When a motor's holding brake closes, springs press a friction disc against a fixed plate in front of it. This is that plate. Lengths count forwards from its friction face; angles run one way round from the first spacer.

- Friction ring: 77 to 89 mm across, pressed on with 828 N; this face takes about 12 N m.
- Three spacers, 9 mm across, on a 99 mm circle from 0°, reach the friction face; M4 countersunk screws pass through them from the front.
- Three M5 screws with 8.5 mm heads, same circle, from 60°, must go in past the fitted plate.
- A socket 7 mm wide for the coil leads sits in the rim at 45°.
- A hub 52 mm across turns in the middle at up to 5,000 rpm.
- Room: 112 mm across; wiring starts 6 mm in front.
- 3,000 a year.

It is a flat ring with notches, so I laser cut it from S235, which saves a press tool at 3,000 a year. It is ground flat, because the friction ring needs a flat track.

The thickness is 3.8 mm. An M4 countersink takes about 2.2 mm of that and leaves 1.6 mm under the head, while the screws stay flush and the wiring in front keeps over 2 mm of air.

The outside is 110 mm, which puts metal round the spacers' circle. The bore of 62 mm clears the hub by 5 mm all round.

Three round-ended notches, 10 mm wide, let the M5 heads pass. They reach in to a radius of 44.5 mm, just the edge of the friction ring, so the track stays whole. A fourth notch, 7.04 mm wide, takes the socket with room for adhesive.

CAD program (CadQuery, mm):

```python
"""Brake plate. z = 0 is its front face, where the screws enter; z runs backwards to the friction face at z = 3.8."""

import math
import cadquery as cq

BOND = 0.02  # room for adhesive on each side of the socket
CLEAR = {2.5: 2.7, 3: 3.4, 4: 4.5, 5: 5.5, 6: 6.6}
COUNTERSINK = 2.24  # an ISO 10642 head over its thread
BRAKE_D = 110
BRAKE_PCD = 99
SPACER_ANGLE = 0
BRAKE_SCREW_ANGLE = 60
LEAD_ANGLE = 45
PLATE_T = 3.8
PLATE_ID = 62
SCREW_NOTCH_W = 10
BRAKE_SOCKET = (5, 7, 8)


def from_front(z):
    """A face that looks forwards, toward -z. Patterns on it are mirrored in y."""
    return cq.Workplane(cq.Plane(origin=(0, 0, z), xDir=(1, 0, 0), normal=(0, 0, -1)))


def notched_ring(bore, notches):
    """A ring with round-ended notches in its rim, each kind as (width, count, first angle)."""
    ring = cq.Workplane("XY").circle(BRAKE_D / 2).circle(bore / 2).extrude(PLATE_T)
    for width, count, angle in notches:
        ring = ring.cut(
            cq.Workplane("XY")
            .polarArray(BRAKE_PCD / 2 + width, angle, 360, count)
            .slot2D(3 * width, width)
            .extrude(PLATE_T)
        )
    return (
        ring.edges("|Z")
        .filter(lambda e: math.hypot(e.Center().x, e.Center().y) > BRAKE_D / 2 - 0.1 and abs(e.Center().y) > 0.1)
        .fillet(1)
    )


ACCESS_NOTCHES = [(SCREW_NOTCH_W, 3, BRAKE_SCREW_ANGLE), (BRAKE_SOCKET[1] + 2 * BOND, 1, LEAD_ANGLE)]

plate = (
    notched_ring(PLATE_ID, ACCESS_NOTCHES)
    .copyWorkplane(from_front(0))
    .polarArray(BRAKE_PCD / 2, -SPACER_ANGLE, 360, 3)
    .cskHole(CLEAR[4], COUNTERSINK * 4, 90)
)

result = plate
```
